- Sits on the side of a saw head's cover. It takes the moving end of a cable chain from above and leads the cables sideways into the cover.
- Datum: the centre of a 70 mm port in the cover's flat side.
- Cover: two M4 clinch nuts, 58 behind the port's centre, 28 below it and 22 above it. A 70 mm grommet lines both walls.
- Chain: 108 wide and 45 thick, centred 81 out from the cover. Its end tab faces forward in a plane 50 ahead of the port's centre, with two M4 screws 64 apart, 38 above that centre. Their nuts are fitted from behind.
- An oil line leaves downward through a 14 mm grommet, 45 out and 13 behind the port's centre.
- Load: about 60 N from the chain, moving 400 mm up and down.
- Spray from below and in front. 120 a year.

The chain comes from above and its nuts are tightened from behind, so those two sides stay open. Front, bottom and both flanks are closed, which is where the spray comes from.

That makes a box of 150 x 130 x 130 in 2 mm DC01. I take the front as the base of the blank and fold the bottom and both flanks back from it. Three bends do it, and the two seams between bottom and flanks are welded. The chain's tab lies on the inside of the front wall, so its pull goes into the panel that all the bends share.

At 150 wide the box covers the chain, which ends 135 out from the cover. Behind the chain's 45 mm there are 83 mm left for turning the cables into the port.

The inner flank has the 70 mm port and two holes for the cover's screws, and the bottom has the 14 mm hole. Powder coating follows welding, so the cut edges are covered too.

The model, in CadQuery:

```python
"""Chain box. Takes the moving end of the Z chain and leads its cables into the cover.
Origin at its lower front corner against the cover: x points out from the cover, y to the rear, z up. The port's centre is at (0, 52, 48)."""

from math import sqrt
import cadquery as cq

CLEAR = {3: 3.4, 4: 4.5, 5: 5.5, 6: 6.6, 8: 9, 10: 11, 12: 13.5}
SHEET, SEAM, RELIEF = 2, 0.15, 1.5  # covers: thickness, half the gap at a welded seam, and the notch where two bends meet
BEND = 2 * SHEET  # outer radius of a bend
LEAD_HOLE = 14  # for a thin lead or an oil line

CHAIN_TAB = 40
SADDLE_HALF = 200
Z_CHAIN_X = 283
Z_CHAIN_W = 108
Z_CHAIN_ENDS = (1950, 1862)
SHELF_Z = 1370
COVER_HALF = SADDLE_HALF + SHEET
CHAIN_BOX = (150, 130, 130)
CHAIN_BOX_Z = 366
CHAIN_PORT = (52, 48)
CHAIN_BOX_SCREWS = [(110, 20), (110, 70)]  # y, z
CHAIN_PORT_D = 70
OIL_LOOP = [(45, 65, 0), (0, 65, -140)]  # where the ball nut's oil line leaves the chain box, and where it enters the cover


def block(xs, ys, zs):
    size = [max(v) - min(v) for v in (xs, ys, zs)]
    return cq.Workplane(origin=(min(xs), min(ys), min(zs))).box(*size, centered=False)


def bend(plane, origin, length):
    """A quarter bend between the two axes of this plane."""
    inner = BEND - SHEET
    outer_mid, inner_mid = (BEND - r / sqrt(2) for r in (BEND, inner))
    return (
        cq.Workplane(plane, origin=origin)
        .moveTo(0, BEND)
        .threePointArc((outer_mid, outer_mid), (BEND, 0))
        .lineTo(BEND, SHEET)
        .threePointArc((inner_mid, inner_mid), (SHEET, BEND))
        .close()
        .extrude(length)
    )


def chain_holes(width):
    return (-(width / 2 - 22), width / 2 - 22)


def chain_box_tab():
    z = Z_CHAIN_ENDS[1] - CHAIN_TAB - SHELF_Z - CHAIN_BOX_Z
    return [(Z_CHAIN_X - COVER_HALF + x, z) for x in chain_holes(Z_CHAIN_W)]


length, depth, height = CHAIN_BOX
seam = SHEET + SEAM
notch = BEND + RELIEF

# The front carries the bends to both sides and to the bottom; the bottom is welded to the sides.
front = block((BEND, length - BEND), (0, SHEET), (BEND, height))
bottom = block((seam, length - seam), (BEND, depth), (0, SHEET))
bottom_bend = bend("YZ", (notch, 0, 0), length - 2 * notch)
side = block((0, SHEET), (BEND, depth), (seam, height)).union(bend("XY", (0, 0, notch), height - notch))

case = (
    front.union(bottom_bend)
    .union(bottom)
    .union(side)
    .union(side.mirror("YZ", (length / 2, 0, 0)))
)

# Cover side: screws and cable port
case = (
    case.copyWorkplane(cq.Workplane("YZ"))
    .pushPoints(CHAIN_BOX_SCREWS)
    .circle(CLEAR[4] / 2)
    .cutBlind(SHEET)
)
case = (
    case.copyWorkplane(cq.Workplane("YZ"))
    .pushPoints([CHAIN_PORT])
    .circle(CHAIN_PORT_D / 2)
    .cutBlind(SHEET)
)

# Bottom: oil line
case = (
    case.copyWorkplane(cq.Workplane("XY"))
    .pushPoints([OIL_LOOP[0][:2]])
    .circle(LEAD_HOLE / 2)
    .cutBlind(SHEET)
)

# Front: chain end
case = (
    case.copyWorkplane(cq.Workplane("XZ"))
    .pushPoints(chain_box_tab())
    .circle(CLEAR[4] / 2)
    .cutBlind(-SHEET)
)

result = case
```
